A robot's wrist drum swings between two cheeks. A reducer carries it on the left; on the right it needs a hollow stub that runs in a ball bearing. Design that stub.

Heights count outward from the drum's right face, on the swing axis.

- Drum: a 31 mm H7 bore through a wall 5.5 mm thick, with four M2.5 threads on a 37 mm circle.
- Bearing: 45 × 55 × 6 mm, from 2.5 to 8.5 mm. Its inner ring is 48.2 mm outside and is bonded on; only that ring may touch the stub.
- The hole in the cheek is 55 mm wide.
- Three leads of 4, 3 and 2.4 mm pass through the middle. They are tied to a flat ring, 41.6 mm outside and 0.8 mm thick, which the same four screws hold.
- Load: 500 N radial, from the forearm drive's peak torque and the payload.
- Motion: ±120° at up to 327 °/s.

300 a year, indoors.

The bearing must run true to the drum, so the stub is one turned ring whose spigot and bearing seat share an axis. It is made of C45 from tube and blackened.

Toward the drum, a 30.97 mm spigot, 4 mm long, centres it in the H7 bore. A shoulder 2.5 mm high sets the bearing's place. It is 47.5 mm wide, less than the inner ring's 48.2, so it can't rub on the outer ring. The seat is 44.97 mm, which leaves 0.03 mm for the bonding compound.

The face is recessed to 42 mm, 3 mm deep. The leads' ring lies in there with the screw heads, which then stand only 0.3 mm proud. This leaves a 1.5 mm rim under half the bearing's width, and 5.5 mm of solid steel under the screws.

A 27 mm bore gives the three leads room to enter on a slant. Both its mouths are eased, so that no sharp edge rubs on the leads.

CAD program (build123d, mm):

```python
"""Wrist journal."""

import math
from collections import namedtuple
from build123d import *

WRIST_W = 25  # half width of the wrist drum
UP = Vector(0, 0, 1)
RIGHT = Vector(0, 1, 0)
BACK = Vector(1, 0, 0)


def plane(point, way):
    """The plane at a point that looks along a way."""
    return Plane(Vector(point), x_dir=RIGHT if abs(way.X) == 1 else BACK - way * way.X, z_dir=way)


def at_angles(centre, way, pcd, angles):
    return [plane(centre, way).from_local_coords((pcd / 2 * math.cos(t), pcd / 2 * math.sin(t), 0)) for t in map(math.radians, angles)]


def circle_of(centre, way, pcd, count, start=0):
    """Points on a bolt circle."""
    return at_angles(centre, way, pcd, [start + 360 * k / count for k in range(count)])


def prism(outline, way, length):
    return Solid.extrude(outline, way * length)


def turned(profile, on=Plane.XY, sweep=360):
    """A solid of revolution about a plane's normal, from (diameter, height) corners."""
    points = [on.from_local_coords((d / 2, 0, h)) for d, h in profile]
    return Solid.revolve(Face(Wire.make_polygon(points)), sweep, Axis(on.origin, on.z_dir))


CLEAR = {2: 2.4, 2.5: 2.9, 3: 3.4, 4: 4.5, 5: 5.5, 6: 6.6, 8: 9, 10: 11}
LEAD_IN, REAMED = 0.5, 0.2
Cut = namedtuple("Cut", "kind name way where d depth extra pitch", defaults=[None])


def drilled(name, way, points, d, depth, ream=False):
    return Cut("ream" if ream else "drill", name, way, points, d, depth, None)


def tap_drill(m, pitch):
    return round(m - pitch + 0.001, 2 if m < 3 else 1)


def cutters(cuts):
    """The solids that a list of machined features takes away."""
    out = []
    for kind, _, way, where, d, depth, extra, pitch in cuts:
        if kind == "face":
            out.append(prism(where, way, depth))
            continue
        if kind == "edge":
            out.append(turned([(d - 2 * depth - 2, 1), (d + 2, -depth - 1), (d + 2, 1)], where[0], extra))
            continue
        if kind == "seat":
            profile = [(d + 2 * LEAD_IN, 0), (d, -LEAD_IN), (d, -depth)]
        elif kind == "cone":
            profile = [(extra, 0), (d, (d - extra) / 2), (d, -depth)]
        elif kind == "ream":
            profile = [(d, 0), (d, -depth), (d - REAMED, -depth), (d - REAMED, -depth - 1)]
        elif kind == "tap" and extra:
            profile = [(d, 0), (d, -depth), (tap_drill(d, pitch), -depth), (tap_drill(d, pitch), -depth - extra)]
        else:
            profile = [(d, extra if kind == "bore" else 0), (d, -depth)]
        out += [turned([(0, profile[0][1]), *profile, (0, profile[-1][1])], plane(p, way)) for p in where]
    return out


def machine(cuts):
    """Takes the features off the part that is being built: faces and pockets first, then the holes."""
    for kinds in (("face",), ("bore",), ("seat", "edge"), ("sink",), ("drill", "ream", "cone", "tap")):
        if solids := cutters([cut for cut in cuts if cut.kind in kinds]):
            add(solids, mode=Mode.SUBTRACT)


Bearing = namedtuple("Bearing", "bore outside width")
J5_BEARING = Bearing(45, 55, 6)
BOND = 0.03  # play of a pilot or a bearing ring: the inner ring is bonded, the outer one slides
J5_BEARING_Y = WRIST_W + 2.5
JOURNAL_BORE, JOURNAL_SPIGOT, JOURNAL_PCD, JOURNAL_GRIP, JOURNAL_RECESS = 27, 31, 37, 5.5, 42
JOURNAL_SHOULDER, JOURNAL_T = J5_BEARING_Y - WRIST_W, J5_BEARING_Y + J5_BEARING.width - WRIST_W
JOURNAL = [(JOURNAL_RECESS, JOURNAL_T), (J5_BEARING.bore - 1, JOURNAL_T), (J5_BEARING.bore - BOND, JOURNAL_T - 0.5), (J5_BEARING.bore - BOND, JOURNAL_SHOULDER),
           (47.5, JOURNAL_SHOULDER), (47.5, 0), (JOURNAL_SPIGOT - BOND, 0), (JOURNAL_SPIGOT - BOND, -3.7), (JOURNAL_SPIGOT - 0.6, -4), (JOURNAL_BORE + 2.4, -4),
           (JOURNAL_BORE + 0.8, -3.3), (JOURNAL_BORE, -2), (JOURNAL_BORE, JOURNAL_GRIP - 1), (JOURNAL_BORE + 2, JOURNAL_GRIP), (JOURNAL_RECESS, JOURNAL_GRIP)]
JOURNAL_SCREWS = circle_of((0, 0, JOURNAL_GRIP), UP, JOURNAL_PCD, 4, 45)
JOURNAL_CUTS = [drilled("screws", UP, JOURNAL_SCREWS, CLEAR[2.5], JOURNAL_GRIP)]

with BuildPart() as journal:
    add(turned(JOURNAL))
    machine(JOURNAL_CUTS)

result = journal.part
```
